This is the middle of a sealed (IP65) servo motor's frame: it holds the stator core against 34 Nm with the frame at up to 120 C, and joins two end shields whose faces are 176 mm apart. Measured from the front joint face, the steel core is 95.17 ±0.015 mm across and runs from 45 to 164 mm, going in from the rear; the front shield has a 91.96 mm spigot and four M5 screws reaching 10.5 mm in, 30 degrees from vertical, and the rear shield a 95.96 mm spigot and four M4 screws reaching 9 mm in, 30 degrees from level, all on a 111 mm circle, with both spigots 10 mm long and their O-rings standing 1 mm wider than the bore. Four M8 x 25 mounting screws with 16 mm washers must go in from behind the front shield's flange, at 45 degrees on a 115 mm circle; the frame may be 110 mm square, and we need 1,500 a year.

The core must stay tight while aluminium outgrows steel by 1.1 µm per kelvin. A 95 mm JS7 bore gives 0.17 mm of interference, and the loosest pair keeps its grip to about 145 C. I estimate 140 MPa in the thin corners of the tightest, still to be tested and close to the 170 MPa of 6063-T6, so I leave out set screws and their holes.

One section serves the whole length, so it is extruded, sawn, bored and tapped. Four flats 110 mm apart, with a 106 mm round between them, leave 5.5 mm of wall at the thinnest place over the core, and metal at the flats' ends for the screws.

The front register is 92 mm and runs back to the core, where it forms the stop. The rear one is 96 mm and 11 mm deep, so the core passes it. Each flares by 1.6 mm at its mouth, wider than the O-ring. Four reliefs, 17 mm wide and 34 mm long, let the M8 screws in and leave 3 mm to the front bore, or 2.2 mm at its mouth.

The model, in build123d:

```python
"""Housing. Z runs rearward from the front joint face, and Y is up. STACK_AT counts from the front shield's mounting face, FLANGE_T ahead of the joint."""

import math
from build123d import *

FRAME = 110
FLAT = 66  # width of the four flats
EDGE_R = 0.8
ROOT_R = 2
BOLT_CIRCLE = 111  # both shields' screws
BOLT_ANGLE = 30  # from the nearest centre line
TAP_DRILL = {2.5: 2.05, 4: 3.3, 5: 4.2, 6: 5}
PITCH = {2.5: 0.45, 4: 0.7, 5: 0.8, 6: 1, 8: 1}
DRILL_POINT = 140
SPIGOT = 10
RING_LEAD, RING_FLARE = 2.4, 0.8  # a register's lead-in of 18 degrees, whose mouth is wider than the O-ring
SEAT_LEAD = 1  # length of the lead-in of a seat
FLANGE_T = 11
MOUNT_CIRCLE = 115
FLANGE_SCREW = 5
HOUSING_L = 176
HOUSING_ROUND_D = 106  # the corners bear the shrink fit's hoop stress, 140 MPa in the tightest fit
MOUNT_RELIEF_D, MOUNT_RELIEF_L = 17, 34  # room behind the flange for an M8 x 25 screw and its ISO 7089 washer
FRONT_REGISTER_D = 92
REAR_REGISTER_D = 96
REGISTER_DEPTH = SPIGOT + 1
STACK_AT = 56
STATOR_D = 95
SHIELD_SCREW = 4
EAR_R = 5.1


def polar(radius, angle):
    return radius * math.cos(math.radians(angle)), radius * math.sin(math.radians(angle))


def four(x, y):
    return [(x, y), (-x, y), (-x, -y), (x, -y)]


UPRIGHT_BOLTS = four(*polar(BOLT_CIRCLE / 2, 90 - BOLT_ANGLE))  # front shield's screws
LEVEL_BOLTS = four(*polar(BOLT_CIRCLE / 2, BOLT_ANGLE))  # rear shield's screws
MOUNT_HOLES = four(*polar(MOUNT_CIRCLE / 2, 45))
THREAD_DEPTH = {"flange": 13, "shield": 12, "cover": 10, "retainer": 10, "small": 6.8}


def section(points, rounded=(), radius=0):
    """Half the section of a round body, from (radius, z) points; the corners whose numbers are listed are rounded."""
    with BuildSketch(Plane.XZ) as half:
        with BuildLine():
            Polyline(*points, close=True)
        make_face()
        if rounded:
            fillet([half.vertices().sort_by_distance((*points[k], 0))[0] for k in rounded], radius)
    return half.sketch


def drill_depth(size, depth):
    return depth + 2 * PITCH[size]


def tapped_hole(size, depth):
    """A blind thread that goes down from z = 0, over its drilled hole."""
    core, bottom = TAP_DRILL[size] / 2, -drill_depth(size, depth)
    point = core / math.tan(math.radians(DRILL_POINT / 2))
    with BuildPart() as hole:
        revolve(section([(0, 0), (size / 2, 0), (size / 2, -depth), (core, -depth), (core, bottom), (0, bottom - point)]), Axis.Z)
    return hole.part


def frame_outline(round_d, side_draft=0, milled=False):
    """Four flats with a round between them. Top and bottom flat keep their edges if they are milled."""
    with BuildSketch() as outline:
        Rectangle(FLAT, FRAME)
        waist = FLAT / 2 + FRAME / 2 * math.tan(math.radians(side_draft))
        Polygon((FRAME / 2, -FLAT / 2), (FRAME / 2, FLAT / 2), (0, waist), (-FRAME / 2, FLAT / 2), (-FRAME / 2, -FLAT / 2), (0, -waist), align=None)
        Circle(round_d / 2)
        corners = outline.vertices().group_by(lambda v: round(math.hypot(v.X, v.Y)))
        fillet(corners[0], ROOT_R)
        fillet([v for v in outline.vertices() if math.hypot(v.X, v.Y) > BOLT_CIRCLE / 2 + EAR_R and not (milled and abs(v.Y) > abs(v.X))], EDGE_R)
    return outline.sketch


shoulder = STACK_AT - FLANGE_T
front, seat, rear = FRONT_REGISTER_D / 2, STATOR_D / 2, REAR_REGISTER_D / 2
register = HOUSING_L - REGISTER_DEPTH
with BuildPart() as housing:
    extrude(frame_outline(HOUSING_ROUND_D), HOUSING_L)
    bore = [(0, 0), (front + RING_FLARE, 0), (front, RING_LEAD), (front, shoulder), (seat, shoulder), (seat, register - SEAT_LEAD), (rear, register),
            (rear, HOUSING_L - RING_LEAD), (rear + RING_FLARE, HOUSING_L), (0, HOUSING_L)]
    revolve(section(bore), Axis.Z, mode=Mode.SUBTRACT)
    with Locations(*UPRIGHT_BOLTS):
        add(tapped_hole(FLANGE_SCREW, THREAD_DEPTH["flange"]), rotation=(180, 0, 0), mode=Mode.SUBTRACT)
    with Locations(*[(x, y, HOUSING_L) for x, y in LEVEL_BOLTS]):
        add(tapped_hole(SHIELD_SCREW, THREAD_DEPTH["shield"]), mode=Mode.SUBTRACT)
    with BuildSketch():
        with Locations(*MOUNT_HOLES):
            Circle(MOUNT_RELIEF_D / 2)
    extrude(amount=MOUNT_RELIEF_L, mode=Mode.SUBTRACT)

result = housing.part
```
